A pipette's ejector sleeve needs a ring that takes the ejector's push and keeps the module's latch shut meanwhile. Sizes are in mm, heights from the sleeve's top edge at rest.

- Sleeve: 17 across its top; a 17.9 bead from −1.55 to −1.
- Ejector arm: pushes down at +14, 8 in front of the axis, with up to 90 N over 7.
- Latch: four fingers end at +6, 13.8 across when relaxed. They sit spread by 0.3 a side and open at 0.9. Keep them locked through 7 of travel, free at 8.5.
- Cone inside: 11.4 across, with a 12.4 step at −4.5 to stop the ring. Against it, users pull the module out by the sleeve with 45 N.
- Return spring: 13.8 across, top at +4.
- Grip recess: leaves a radius of 10.1.

Ring, sleeve, cone and spring go into an autoclave at 121 °C for 20 minutes. We make 20,000 a year.

Locking the latch sets the upper half. A 15 mm bore lets the fingers spread 0.6 to 0.7 mm a side: enough for the 0.3 mm at which they sit, too little for the 0.9 mm at which they open. The top edge still covers their last 1 mm after 7 mm of travel, and lies 0.5 mm below them after 8.5 mm.

An inner lip, 1.5 mm thick, takes the spring from below and meets the cone's step. The 45 N pull bends it with 45 × 1.5 / (47 × 1.5² / 6) = 3.8 MPa.

The ejector's push passes through a ledge on the sleeve's top edge, at 90 / 15.7 = 5.7 MPa on average and about three times that in front. Below it, a bead snaps 0.35 mm under the sleeve's bead.

Medical polypropylene stands the steam and stretches enough for that snap. The ring is injection-moulded, and the bead's 45° flank lets it strip off the core without slides.

CAD program (OpenSCAD, mm):

```openscad
// Colour ring. Its bore keeps the latch's fingers shut through the whole ejector stroke.
// Heights here are measured from the end of the pipette's tip; the sleeve's top edge at rest is at 147.

$fn = 96;

RING_Z = 144;
RING_R = 10;
BEAD_Z = 145.5;
BEAD_H = 1.5;
RING_SEAT = 151;
RING_TOP = 161;
RING_BORE = 7.5;
SHOULDER_R = 5.7;

TAPER = 0.16;   // the outside narrows by this much towards the top
EDGE_R = 0.5;   // fillet of the lower outer edge
EDGE_STEPS = 16;

groove = BEAD_Z + BEAD_H + 0.05;
floor_z = RING_SEAT + 1.5;

// The fillet is tangent to the bottom face and to the tapered outside.
tilt = atan(TAPER / (RING_TOP - RING_Z));
edge_x = RING_R - EDGE_R * tan(45 + tilt / 2);
edge = [for (i = [0:EDGE_STEPS])
    let (a = -90 + (90 + tilt) * i / EDGE_STEPS)
    [edge_x + EDGE_R * cos(a), RING_Z + EDGE_R + EDGE_R * sin(a)]];

module ring() {
    rotate_extrude()
        polygon(concat(
            [[8.9, RING_Z]],
            edge,
            [[RING_R - TAPER, RING_TOP], [RING_BORE + 0.08, RING_TOP], [RING_BORE, floor_z],
             [SHOULDER_R + 0.1, floor_z], [SHOULDER_R + 0.1, RING_SEAT], [8.1, RING_SEAT], [8.2, groove], [9, groove],
             [9, BEAD_Z], [8.6, BEAD_Z - 0.4], [8.6, BEAD_Z - 0.7]]
        ));
}

ring();
```
